Paint and rinse water can stand 30 mm deep on the deck of a mobile spraying machine, and must not run through the openings above its steered wheels. From the steering axis, the deck has a 60 mm hole at zero, an 11 mm hole at -70, and a 68 x 90 mm opening centred at +100. A 60 mm square motor stands up through the last one and is withdrawn downward with the wheel; a soft seal of 74 x 84 mm must find a flat seat round it. Two leads, 9 and 3 mm thick, rise at the axis in a grommet for a 24 mm hole. On the deck, the 16 mm heads of four M10 screws stand at -60 and +60, 60 mm to either side, and a frame sill runs across at -78.5. Tapped M4 holes for the cover lie at 0 and +105, 57 mm to either side. Design the cover for all three openings, 240 a year.

One tub over all three openings has a single joint to seal. It is 220 x 100 mm at the foot and 40 high, so the motor and lead holes in its top stay 10 mm above the deepest spill. The foot beds in sealant.

A welded box would have seams at every corner. I mould it in PA6-GF30, which doesn't rust, in a plain two-plate tool that parts at the rim. For that the walls are an even 2.5 mm with 2° of draft, and all holes lie along the tool's opening, so no slides are needed.

The motor's opening is 62 mm square. That leaves 1 mm all round for the motor to slide out, and the seal on top closes the gap. Four ears, 3 mm thick with 4.5 mm holes, take the screws outside the sealed wall.

The part in build123d (millimetres):

```python
"""Module cowl."""

from functools import cache
from types import SimpleNamespace as Sizes
from build123d import *

MODULE = 2
GEAR_TEETH = 80
PINION_TEETH = 20
GEAR_CENTRES = MODULE * (GEAR_TEETH + PINION_TEETH) / 2
COWL = Sizes(x=(-78, 142), w=100, h=40, wall=2.5, ear=3, draft=2, screws=(0, 105), grommet=24, seal=4)  # over the deck's openings at each rear module
CLEAR = {3: 3.4, 4: 4.5, 5: 5.5, 6: 6.6, 8: 9, 10: 11}
CUT = Mode.SUBTRACT
BELOW = (Align.CENTER, Align.CENTER, Align.MAX)


def raised(places, height):
    return [p * Pos(0, 0, height) for p in places]


def block(x, y, z, mode=Mode.ADD, r=0):
    """A box between limits, with its upright edges rounded."""
    with BuildSketch(Plane.XY.offset(min(z))) as plan:
        with Locations((sum(x) / 2, sum(y) / 2)):
            size = abs(x[1] - x[0]), abs(y[1] - y[0])
            RectangleRounded(*size, r) if r else Rectangle(*size)
    extrude(plan.sketch, amount=abs(z[1] - z[0]), mode=mode)


def about(size, middle=0):
    return middle - size / 2, middle + size / 2


def holes(places, d, depth):
    if places:
        with Locations(*places):
            Cylinder(d / 2, depth, align=BELOW, mode=CUT)


def broken(points):
    """An outline in which a third number chamfers that corner."""
    out = []
    for before, p, after in zip(points[-1:] + points, points, points[1:] + points[:1]):
        here = Vector(*p[:2])
        out += [here + (Vector(*q[:2]) - here).normalized() * p[2] for q in (before, after)] if len(p) > 2 else [here]
    return [(v.X, v.Y) for k, v in enumerate(out) if (v - out[k - 1]).length > 1e-6]


def turned(points, mode=Mode.ADD, at=Location(), rounds=()):
    """Revolves a half section of (radius, z) about z. rounds: (radius, z, fillet)."""
    with BuildSketch() as section:
        Polygon(*broken(list(points)), align=None)
        for r, z, size in rounds:
            fillet(section.vertices().sort_by_distance((r, z, 0))[0], size)
    revolve(at * (Plane.XZ * section.sketch), at.z_axis, mode=mode)


def ring(inner, outer, z0, z1, edge=0, mode=Mode.ADD, at=Location()):
    c = (edge,) if edge else ()
    turned([(inner / 2, z0, *(c if inner else ())), (outer / 2, z0, *c), (outer / 2, z1, *c), (inner / 2, z1, *(c if inner else ()))], mode, at)


COWL_SCREWS = [Pos(x, y, 0) for x in COWL.screws for y in about(COWL.w + 14)]


def cowl_tub(less, mode):
    """Stands on z = 0, with draft and a rounded top."""
    with BuildSketch() as outline:
        with Locations((sum(COWL.x) / 2, 0)):
            RectangleRounded(COWL.x[1] - COWL.x[0] - 2 * less, COWL.w - 2 * less, 10 - less)
    with BuildPart(mode=Mode.PRIVATE) as tub:
        extrude(outline.sketch, amount=COWL.h - less, taper=COWL.draft)
        fillet(tub.faces().sort_by(Axis.Z)[-1].edges(), 3.5 - less)
    add(tub.part, mode=mode)


def cowl_room(mode):
    cowl_tub(COWL.wall, mode)
    block(about(62, GEAR_CENTRES), about(62), (COWL.h - COWL.wall, COWL.h), mode, 9)
    ring(0, COWL.grommet, COWL.h - COWL.wall, COWL.h, mode=mode)


@cache
def make_module_cowl():
    """Bedded in sealant on the deck, about the steering axis. The steering motor slides out of it downward with its module."""
    with BuildPart() as cowl:
        cowl_tub(0, Mode.ADD)
        for x in COWL.screws:
            block(about(16, x), about(COWL.w + 28), (0, COWL.ear), r=5)
        cowl_room(CUT)
        holes(raised(COWL_SCREWS, COWL.ear), CLEAR[4], COWL.ear)
    return cowl.part


result = make_module_cowl()
```
